- This pinion drives the shoulder's ring gear in a robot's base, from an upright 2 mm stainless spindle.
- If the gear train jams, it should let go of the spindle at about 50 N mm, and grip again afterwards.
- Ring gear: steel, 140 teeth, module 0.5, 20° pressure angle, 38 mm from the spindle. Heights count from its underside; its teeth reach up to 1.8 mm.
- Another ring on the same centre, with a tip radius of 35.5 mm, lies 0.7 to 2.5 mm below.
- The spindle's bearing ends 3.2 mm below. A collar on the spindle sits 1.85 mm above.
- Torque: up to 16 N mm when lifting, up to 48 in a jam.
- 1 a year.

Letting go and gripping again asks for a springy bore on a smooth spindle. I use acetal, with a 1.95 mm bore on the 2 mm shaft. It slides without scoring the steel, which a pressed metal gear wouldn't.

The centres give 12 teeth, 1.8 mm wide like the ring's. That is too short a length to grip with, so a hub adds 3 mm below and ends 0.2 above the bearing. The hub passes beside the lower ring, whose tips come within 38 − 35.5 = 2.5 mm of the spindle's axis. At 4.2 mm diameter it clears them by 0.4.

Lifting puts 16/3 = 5.3 N on a tooth, or 5.3/(0.5 × 1.8 × 0.245) = 24 MPa, which acetal stands. A jam at 48 N mm would mean about 72 MPa if one tooth took it all. That is at the material's limit, so it has to be tested. The pinion is turned from bar, reamed and hobbed on its bore.

The model, in build123d:

```python
"""Small spindle pinion, drawn upside down: the hub points up, and z = 0 is the teeth's upper face in the robot, 1.8 mm above the ring gear's underside."""

from math import acos, cos, pi, radians, sin, tan
from build123d import *

M = 0.5
PRESSURE = 20
SLIP_BORE = 1.95  # an acetal pinion on a plain length of shaft, which it grips with about 50 N mm
LONG_HUB = 3
LONG_HUB_D = 4.2
RING_T = 1.8
SMALL_PINION = 12
CUT = Mode.SUBTRACT
UP = (Align.CENTER, Align.CENTER, Align.MIN)


def rounds(axis, spots, span, d, mode=Mode.ADD):
    """Bosses or holes along an axis, at the spots (the other two coordinates, in the order x, y, z)."""
    k = "xyz".index(axis)
    with Locations(*[Plane((*spot[:k], min(span), *spot[k:]), z_dir=[float(i == k) for i in range(3)]) for spot in spots]):
        Cylinder(d / 2, abs(span[1] - span[0]), align=UP, mode=mode)


def prism(axis, outline, span, mode=Mode.ADD):
    """An outline (points or a sketch, in the other two coordinates) extruded along an axis."""
    plane = {"x": Plane.YZ.offset(min(span)), "y": Plane.XZ.offset(-max(span)), "z": Plane.XY.offset(min(span))}[axis]
    faces = [Face(Wire.make_polygon(outline))] if isinstance(outline, list) else outline.faces()
    extrude([plane * face for face in faces], abs(span[1] - span[0]), dir=plane.z_dir, mode=mode)


def lead_in(axis, spots, mouth, way, d, size=0.3):
    """Chamfers the mouths of holes of diameter d that run from mouth along +axis (way 1) or -axis (way -1)."""
    k = "xyz".index(axis)
    with Locations(*[Plane((*spot[:k], mouth, *spot[k:]), z_dir=[way * float(i == k) for i in range(3)]) for spot in spots]):
        Cone(d / 2 + size, d / 2 - 0.1, size + 0.1, align=UP, mode=CUT)


def bores(axis, spots, span, d):
    """Through holes with a lead-in at the span's first end."""
    rounds(axis, spots, span, d, CUT)
    lead_in(axis, spots, span[0], 1 if span[1] > span[0] else -1, d)


def polar(r, angle):
    return r * cos(angle), r * sin(angle)


def involute(angle):
    return tan(angle) - angle


def half_tooth(teeth, r, m=M, backlash=0.0):
    """Half the angle of a tooth at radius r."""
    base = m * teeth / 2 * cos(radians(PRESSURE))
    return (pi / 2 - backlash / m) / teeth + involute(radians(PRESSURE)) - involute(acos(min(1, base / r)))


def spur_outline(teeth, m=M, backlash=0.06, above=1.0, below=1.25, turn=0.0, some=None):
    """Involute teeth, above and below the pitch circle by so many modules. some: only these teeth, closed through the axis."""
    r = m * teeth / 2
    tip, root = r + above * m, r - below * m
    start = max(r * cos(radians(PRESSURE)), root)
    edges, corners = [], []
    for k in some or range(teeth):
        at = lambda radius, side: polar(radius, 2 * pi * (k + turn) / teeth + side * half_tooth(teeth, radius, m, backlash))
        for side in (-1, 1):
            edges.append(Edge.make_three_point_arc(at(start, side), at(0.6 * start + 0.4 * tip, side), at(tip, side)))
            if start > root:
                edges.append(Edge.make_line(at(root, side), at(start, side)))
        edges.append(Edge.make_line(at(tip, -1), at(tip, 1)))
        corners += [at(root, -1), at(root, 1)]
    corners += [(0, 0), (0, 0), corners[0]] if some else [corners[0]]
    edges += [Edge.make_line(a, b) for a, b in zip(corners[1::2], corners[2::2])]
    return Face(Wire(edges))


teeth = SMALL_PINION
width = RING_T
hub = LONG_HUB
hub_d = LONG_HUB_D

with BuildPart() as part:
    prism("z", spur_outline(teeth), (0, width))
    rounds("z", [(0, 0)], (width, width + hub), hub_d)
    bores("z", [(0, 0)], (width + hub, 0), SLIP_BORE)

result = part.part
```
